- Carries a mini pump's piston and leads its air to the head.
- Datum: the piston's rear face; positive towards the head.
- Head, nylon: socket mouth at 153.5 mm, plain 10.2 mm bore, M10 x 1 thread from 162.5 to 171 mm, 8.2 mm seal bore from 173.6 mm to a floor at 176.3 mm.
- Piston: 8.2 mm seal bore from -0.8 to -2.4 mm, M8 x 1 thread to -12.5 mm, then a 7 mm pocket. A rubber check disc, 5.6 x 1 mm, seats there at -17.2 mm. It must lift 0.8 mm, stop on the tube and let air in.
- A guide with a 10.2 mm bore slides on it for 140 mm.
- Worst load: 50 N sideways, 317 mm from the socket's mouth, with no lasting bend. Air at 5.5 bar.
- Wet use, low mass; 100,000 a year.

Bending settles the section. The moment at the socket's mouth is 50 × 317 = 15.9 Nm. In 6061-T6, a 10 mm tube with an 8 mm bore would reach 273 MPa, about its yield. A 4 mm bore brings that down to 166 MPa and still passes the air.

It is drawn tube, sawn, turned and threaded. It is left bare, so wear and salt are to be tested. The head thread starts 8 mm inside the socket, so the plain 10 mm part takes the bending at the mouth. Each end has a groove with a 6.3 mm floor for a 6 x 1.2 O-ring. In the 8.2 mm bores the rings are squeezed by about 20%.

The stub ends at -15.4 mm, which gives the disc its 0.8 mm of lift. The lifted disc covers the tube's open end, so a 2.5 mm cross hole behind it lets the air in. The same hole takes the pin that screws the tube home.

The part in OpenSCAD (millimetres):

```openscad
// Inner tube. The stub's thread is cut 0.05 full, which locks the piston on it.

$fn = 96;

GROOVE_W = 1.6;
JOINT_FLOOR = 6.3;
JOINT_BORE = 8.2;
PISTON_THREAD = 8;
TUBE_D = 10;
TUBE_BORE = 4;
TUBE_L = 176.3;
TUBE_STUB = 15.4;
TIP_D = 6;
TIP_L = 4.4;
CROSS_D = 2.5;
LAND = 0.8;
PILOT_D = JOINT_BORE - 0.1;
PILOT_L = 5.4;
STUB_THREAD = [TIP_L - TUBE_STUB, -LAND - GROOVE_W];

// Revolves an outline of [place, diameter] points about the X axis.
module turned(outline) {
    rotate([0, 90, 0])
        rotate_extrude()
            polygon([for (p = outline) [p[1] / 2, p[0]]]);
}

start = STUB_THREAD[0];
end = STUB_THREAD[1];

difference() {
    turned([
        [-TUBE_STUB, TUBE_BORE], [-TUBE_STUB, TIP_D],
        [start, TIP_D], [start + 1, PISTON_THREAD],
        [0, PISTON_THREAD], [0, TUBE_D],
        [TUBE_L - PILOT_L - 1, TUBE_D], [TUBE_L - PILOT_L, PILOT_D],
        [TUBE_L, PILOT_D], [TUBE_L, TUBE_BORE]
    ]);

    for (x = [end, TUBE_L - LAND - GROOVE_W])
        turned([
            [x, JOINT_FLOOR], [x, TUBE_D],
            [x + GROOVE_W, TUBE_D], [x + GROOVE_W, JOINT_FLOOR]
        ]);

    // Lets the air in behind the lifted disc, and takes the pin that screws the tube into the head
    translate([TIP_L / 2 - TUBE_STUB, 0, 0])
        cylinder(d = CROSS_D, h = 2 * TUBE_D, center = true);
}
```
